- Job: close the magnetic circuit of a small release solenoid at its fixed end, and carry the fixed core.
- Yoke: a steel stirrup with two flat legs, each 28 mm wide and 2 mm thick, 34 mm over their outsides. The cap stands on the leg ends. Each leg has a central tenon 10 mm wide and 3.2 mm long, which is staked over the cap.
- Core: 12 mm in diameter, on the centre line between the legs. Its 9 mm spigot passes through the cap and is riveted over outside.
- Plunger: it meets the core, or a steel disc on a magnet fixed to the core, with a face of 10 mm diameter. It must be held with about 65 N, an estimate still to be tested, against a spring of 41 N. On resetting, the plunger is pushed up against the core.
- Surroundings: dry switchboard air at 45 °C.
- Quantity: 3,000 a year.

This plate is part of a flux path first and a bracket second. Low-carbon DC01 sheet conducts flux well and can be laser cut without a tool.

Flux leaves the core through a ring round it, the tightest section in the plate: π x 12 x 2 = 75 mm2 at 2 mm thickness. That nearly matches the plunger's 79 mm2 face. Farther out, the two 28 mm wide halves offer 112 mm2. The 34 x 28 mm outline follows the yoke, so the legs are covered over their full width.

The tenons lie flush with the outsides of the legs, so their slots are open at the plate's edge. They are 10.2 mm wide and 2.15 mm deep, which leaves 0.1 mm on each side of a tenon. The 9 mm eye is reamed, because a loose spigot would add an air gap and cost holding force. The spring's pull seats the cap on the legs; the staked tenons take the push of resetting.

The model, in CadQuery:

```python
"""Yoke cap."""

import cadquery as cq

THIN = 2
CORE_SEAT = 9
BOBBIN_D = 28
YOKE_W = 34
YOKE_TENON = 10

eye = CORE_SEAT

result = (
    cq.Workplane("XY")
    .box(YOKE_W, BOBBIN_D, THIN, centered=(True, True, False))
    .edges("|Z")
    .fillet(1)
    .faces(">Z")
    .workplane()
    .pushPoints([(-YOKE_W / 2, 0), (YOKE_W / 2, 0)])
    .rect(2 * THIN + 0.3, YOKE_TENON + 0.2)
    .cutThruAll()
    .faces(">Z")
    .workplane()
    .hole(eye)
)
```
